- Holds 96 magnets under a 384-well PCR plate, on a sprung platform.
- Datum: centre of the underside, Z up. The underside lies on a steel sheet, 126 x 84 mm.
- The PCR plate's skirt, 127.76 x 85.48 mm, lands at Z 9. Jaws 65 mm wide reach 5 mm below it and 2 mm inside its long sides.
- Magnets: 4 mm across, ±0.02, 12 long, standing on the steel; 12 x 8 at 9 mm pitch, centred. They must stay put.
- Four screws, fixed in an aluminium base, at X ±58.4, Y ±36.8: shoulders 3.98 mm; heads 6 across, 3 high, undersides at Z 2 at rest, where they stop the plate.
- The plate slides 3 mm down the shoulders, without grease, and tilts up to 2.2°. Heads stay below the skirt.
- Side load: up to 62 N per screw.
- 4 to 80 °C, ethanol wiping.
- Yearly need: 300.

Sliding dry on steel shoulders points to acetal. It is milled from plate, because 9 mm is too thick and 300 a year too few for a mould.

Glue holds poorly on acetal, so the magnets are pressed into holes reamed to 3.97 mm, 0.03 mm under their size. The steel below sets their height. At 80 °C the holes open by 0.026 mm: a 4 mm magnet keeps only 0.004 mm of grip, and one of 3.98 mm is 0.016 mm loose. Then the magnets' own pull on the steel keeps them put, several newtons against a weight of 0.011 N each; the PCR plate rests on its skirt and does not grip them as it lifts off.

Counterbores 7 mm across and 7 deep leave the heads 1 mm under the skirt at full travel. The 2 mm floor left below is the guide, and being that short it can tilt 2.2° without wedging.

At 80 °C the plate outgrows the base by 0.36 mm at each screw, which would bind a close round hole. So the guides are slots, 4.15 x 5 mm, aimed at the centre: 0.5 mm free each way along, 0.085 mm across.

For the jaws, each long side has a recess 75 mm long, 3 mm in and 6 mm down. A 3 mm floor remains and covers the steel's edge.

The part in FreeCAD (millimetres):

```python
"""Top plate."""

from math import atan2, degrees
import FreeCAD as App
import Part
from FreeCAD import Vector

LENGTH, WIDTH = 127.76, 85.48
COLUMNS, ROWS, PITCH = 12, 8, 9
POST_L = 12  # N38 rods, ground to +-0.02 across, magnetised along the axis, neighbours opposite
POST_PROUD = 3  # the PCR plate's skirt lands on the top face before its well cones wedge on the posts
POST_HOLE_D = 3.97  # 5/32 inch reamer: a light press fit from face to face, which leaves no crevice at room temperature
TOP_T = POST_L - POST_PROUD
TOP_CORNER_R, EDGE_BREAK = 1.6, 0.2
RECESS_L, RECESS_W, RECESS_DEPTH, RECESS_R = 75, 3, 6, 2
BOLT_X, BOLT_Y = 116.8, 73.6
COUNTERBORE_D, COUNTERBORE_DEPTH = 7, 7
GUIDE_W, GUIDE_L = 4.15, 5  # slots that point to the centre: the plate stays centred, and can tilt and expand
POSTS = [((i - (COLUMNS - 1) / 2) * PITCH, (j - (ROWS - 1) / 2) * PITCH) for i in range(COLUMNS) for j in range(ROWS)]
BOLTS = [(x, y) for x in (-BOLT_X / 2, BOLT_X / 2) for y in (-BOLT_Y / 2, BOLT_Y / 2)]


def rounded_box(length, width, height, radius):
    """Box centred in x and y, on z = 0, with rounded upright edges."""
    box = Part.makeBox(length, width, height, Vector(-length / 2, -width / 2, 0))
    return box.makeFillet(radius, [e for e in box.Edges if abs(e.CenterOfMass.z - height / 2) < 1e-4])


plate = rounded_box(LENGTH, WIDTH, TOP_T, TOP_CORNER_R)

# Gripper recesses in the long sides
recess = rounded_box(RECESS_L, 2 * RECESS_W, RECESS_DEPTH, RECESS_R)
plate = plate.cut([recess.translated(Vector(0, y, TOP_T - RECESS_DEPTH)) for y in (-WIDTH / 2, WIDTH / 2)])
rims = [e for e in plate.Edges if min(abs(e.CenterOfMass.z), abs(e.CenterOfMass.z - TOP_T)) < 1e-4]
plate = plate.makeChamfer(EDGE_BREAK, rims)

# Post holes
plate = plate.cut([Part.makeCylinder(POST_HOLE_D / 2, TOP_T + 2, Vector(x, y, -1)) for x, y in POSTS])

# Counterbores and guide slots
plate = plate.cut([
    Part.makeCylinder(COUNTERBORE_D / 2, COUNTERBORE_DEPTH + 1, Vector(x, y, TOP_T - COUNTERBORE_DEPTH))
    for x, y in BOLTS
])
r = GUIDE_W / 2
c = GUIDE_L / 2 - r
outline = [
    Part.LineSegment(Vector(-c, -r, -1), Vector(c, -r, -1)),
    Part.Arc(Vector(c, -r, -1), Vector(c + r, 0, -1), Vector(c, r, -1)),
    Part.LineSegment(Vector(c, r, -1), Vector(-c, r, -1)),
    Part.Arc(Vector(-c, r, -1), Vector(-c - r, 0, -1), Vector(-c, -r, -1)),
]
slot = Part.Face(Part.Wire([g.toShape() for g in outline])).extrude(Vector(0, 0, TOP_T + 2))
plate = plate.cut([
    slot.rotated(Vector(0, 0, 0), Vector(0, 0, 1), degrees(atan2(y, x))).translated(Vector(x, y, 0))
    for x, y in BOLTS
])

result = plate
Part.show(result)
```
